- This gear turns a drone's rotor shaft, driven from above by a nylon pinion at right angles, 5.4 to 1.
- Datum: rotor axis at the lower bush's end face; z up.
- Pinion: 10 teeth, module 0.3, 20°, profile shift 0.42. Its axis is at z = 1.2, and it spans radius 6.9 to 10.1.
- Shaft end: 1.8 mm, knurled, from z = 0.1 down to -4.1.
- A thrust washer, 5 mm across and 0.3 thick, lies between bush and gear. Lift pulls the gear against it with up to 0.67 N.
- Room: a cup of about 8.8 mm radius, floor at z = -5.5.
- Torque up to 8.2 mN m, speed up to 8,200 rpm, no lubrication after assembly.
- 400,000 a year.

Ten pinion teeth at 5.4 to 1 call for 54 here, at a mean radius of 8.1 mm. Acetal suits the nylon pinion and runs dry. The gear is injection moulded, gated on its hub so that the rim fills evenly.

The teeth stand between radii of 7.6 and 8.6 mm. Further in they would be useless: the pinion's base circle has a radius of 1.41 mm, and 5.4 x 1.41 = 7.6. Further out, the cup's wall is near. Their flanks change along the radius to follow the pinion. They engage by 0.6 mm, with 0.12 mm of clearance at the roots.

A 0.9 mm web joins the rim to a hub 4.2 mm across. The hub's top face, at z = -0.3, runs on the washer and so sets the height of the teeth. The hub is 3.8 mm long, to give the press fit its grip. Its bore is 1.75 mm on the 1.8 mm shaft end, with a lead-in at the top, where the shaft enters.

CAD program (FreeCAD, mm):

```python
"""Crown gear. The program's z = 0 lies on the rotor axis, 7.3 mm above the lower bush's end face."""

import FreeCAD as App
import Part
from FreeCAD import Vector
from math import acos, cos, pi, radians, tan

LEAD_IN = 0.3
MOTOR_Z = -6.1
MODULE, PINION_TEETH, CROWN_TEETH, SHIFT, BACKLASH, PRESSURE = 0.3, 10, 54, 0.42, 0.08, 20
ADDENDUM, DEDENDUM = 1.0, 1.4  # in modules
RATIO = CROWN_TEETH / PINION_TEETH
CROWN_IN, CROWN_OUT, CROWN_BACK, CROWN_WEB, CROWN_HUB_D = 7.6, 8.6, -9.5, 0.9, 4.2
SHAFT_TAIL_D = 1.8
SHAFT_TIP = -11.4
BUSH_Z = (-7.3, -0.2)
WASHER_T = 0.3
CROWN_FACE = BUSH_Z[0] - WASHER_T


def slope(angle):
    return tan(radians(angle))


def pinion_half_angle(r):
    """Half the angle of a pinion tooth at a radius; the flank is radial under the base circle."""
    involute = lambda a: tan(a) - a
    base = MODULE * PINION_TEETH / 2 * cos(radians(PRESSURE))
    return (pi / 2 + 2 * SHIFT * slope(PRESSURE)) / PINION_TEETH + involute(radians(PRESSURE)) - involute(acos(min(base / r, 1)))


def crown_tooth():
    """At each radius a rack tooth for the circle of the pinion that rolls there."""
    pitch_r = MODULE * PINION_TEETH / 2
    base, sections = pitch_r * cos(radians(PRESSURE)), []
    for radius in (CROWN_IN + 0.03, MODULE * CROWN_TEETH / 2, CROWN_OUT - 0.03):
        roll = max(radius / RATIO, base / cos(radians(10)))
        half = lambda depth: pi * radius / CROWN_TEETH - roll * pinion_half_angle(roll) - BACKLASH / 2 + (depth - roll) * tan(acos(base / roll))
        tip, root = pitch_r + MODULE * (SHIFT - ADDENDUM), pitch_r + MODULE * (SHIFT + DEDENDUM + 0.1)
        points = [Vector(radius, s * half(d), MOTOR_Z - d) for s, d in ((-1, root), (1, root), (1, tip), (-1, tip))]
        sections.append(Part.makePolygon(points + points[:1]))
    return Part.makeLoft(sections, True, True)


def make_crown_gear():
    """A face gear whose teeth look up at the pinion"""
    rim, web, bore = MOTOR_Z - MODULE * (PINION_TEETH / 2 + SHIFT + DEDENDUM), CROWN_BACK + CROWN_WEB, (SHAFT_TAIL_D - 0.05) / 2
    profile = [(bore, SHAFT_TIP), (CROWN_HUB_D / 2 - 0.1, SHAFT_TIP), (CROWN_HUB_D / 2, CROWN_BACK), (CROWN_OUT, CROWN_BACK), (CROWN_OUT, rim), (CROWN_IN, rim),
               (CROWN_IN - 0.1, web), (CROWN_HUB_D / 2, web), (CROWN_HUB_D / 2 - 0.1, CROWN_FACE), (bore + LEAD_IN, CROWN_FACE), (bore, CROWN_FACE - LEAD_IN)]
    points = [Vector(x, 0, z) for x, z in profile]
    body = Part.Face(Part.makePolygon(points + points[:1])).revolve(Vector(0, 0, 0), Vector(0, 0, 1), 360)
    tooth = crown_tooth()
    teeth = [tooth.rotated(Vector(0, 0, 0), Vector(0, 0, 1), (i + 0.5) * 360 / CROWN_TEETH) for i in range(CROWN_TEETH)]
    return body.multiFuse(teeth).removeSplitter()


result = make_crown_gear()
Part.show(result)
```
